An energy chain follows the router's gantry along the left side of the frame. Its moving end needs an arm from the gantry.

Take as datum the outer face of the gantry's side plate and the height of the chain bracket's foot. The foot must rest on the arm, centred 59 mm out from the plate. It is 80 mm wide across the chain, and its two M5 screws are 42 mm apart along the travel; they reach 6 mm into the arm. The bracket's sides begin 15 mm from the plate. The plate's lower edge is 140 mm above the datum, and it is free up to 230 mm. Along the travel, keep within 43 mm of the foot's middle: a wall of the gantry's upright, welded square to the plate, stands there in front.

Chain and leads load the foot with up to 100 N, in any direction. One per machine.

The foot hangs 140 mm below the only place to fix the arm, so an L-shaped bracket is the short way down and out. It is 6 mm S235, 80 mm wide, laser-cut and folded once.

The upright leg rises 203 mm above the foot and takes four M6 screws, 50 mm apart along the travel and 30 mm in height. Its front edge lies 3 mm from the upright's wall, too near for a fillet weld in that corner, so beside the leg the wall must be welded to the plate from its front side only. The tongue reaches 100 mm out and carries the whole foot. It is tapped M5, and 6 mm is just the thread that the screws use. The bend's inner radius of 6 mm ends 12 mm from the plate, clear of the bracket's sides.

A pull outward and a little upward is the worst. It bends the upright leg at the lower screws, 158 mm above the foot and 59 mm to the side of its middle: 100 × √(158² + 59²) = 16,900 N mm. Between the holes that gives 16,900 / ((80 − 2 × 6.6) × 6² / 6) = 42 MPa, far below the 235 MPa at which S235 yields. Straight outward, 100 N moves the foot about 0.4 mm out and 0.2 mm up.

The model, in FreeCAD:

```python
"""Y chain arm. x runs outward from the plate's face, y along the travel from the foot's middle; z is the height above the floor, and the foot rests at z = 330."""

import FreeCAD as App
import Part
from FreeCAD import Vector

DRIVE_T = 12
BRACE_T = 20
COLUMN_IN = 1132
DRIVE_IN = COLUMN_IN + BRACE_T
DRIVE_OUT = DRIVE_IN + DRIVE_T
END_SCREWS = (40, 82)
Y_LOOP = 250
Y_CHAIN_X = -1223
TRAY_Z = 80
ARM_T = 6  # the sheet's thickness
Y_ARM_W, Y_ARM_SCREWS = 80, [(sy * 25, z) for sy in (-1, 1) for z in (488, 518)]
CLEAR = {4: 4.5, 5: 5.5, 6: 6.6, 8: 9, 12: 13.5, 16: 17.5}
X = Vector(1, 0, 0)
Z = Vector(0, 0, 1)


def drilled(shape, d, depth, places, normal):
    """The shape with holes that start at the places and go in against the normal."""
    return shape.cut([Part.makeCylinder(d / 2, depth, p, -normal) for p in places])


def folded(points, t, y):
    """Sheet bent at a radius of t. One face follows the (x, z) points, the metal lies to their left, and it runs between two values of y."""
    near = [Vector(x, min(y), z) for x, z in points]
    ways = [(b - a).normalize() for a, b in zip(near, near[1:])]
    lefts = [Vector(-w.z, 0, w.x) for w in (ways[0], *ways, ways[-1])]
    far = [p + (a + b) * (t / (1 + a.dot(b))) for p, a, b in zip(near, lefts, lefts[1:])]
    section = Part.Face(Part.makePolygon([*near, *far[::-1], near[0]]))
    width = abs(y[1] - y[0])
    sheet = section.extrude(Vector(0, width, 0))
    for p, q, a, b in zip(near[1:], far[1:], ways, ways[1:]):
        outer, inner = (p, q) if a.cross(b).y < 0 else (q, p)
        for corner, radius in ((outer, 2 * t), (inner, t)):
            middle = corner + Vector(0, width / 2, 0)
            edges = [e for e in sheet.Edges if (e.CenterOfMass - middle).Length < 0.001]
            sheet = sheet.makeFillet(radius, edges)
    return sheet


Y_ARM_PIN = -sum(END_SCREWS) / 2
Y_ARM_TOP = TRAY_Z + Y_LOOP
Y_ARM_FOLD = [(0, Y_ARM_SCREWS[-1][1] + 15), (0, Y_ARM_TOP - ARM_T), (100, Y_ARM_TOP - ARM_T)]
Y_ARM_PLACES = [Vector(ARM_T, y, z) for y, z in Y_ARM_SCREWS]

arm = folded(Y_ARM_FOLD, ARM_T, (-Y_ARM_W / 2, Y_ARM_W / 2))
arm = drilled(arm, CLEAR[6], ARM_T, Y_ARM_PLACES, X)
arm = drilled(arm, 5, ARM_T, [Vector(-Y_CHAIN_X - DRIVE_OUT, u + Y_ARM_PIN, Y_ARM_TOP) for u in END_SCREWS], Z)

result = arm
Part.show(result)
```
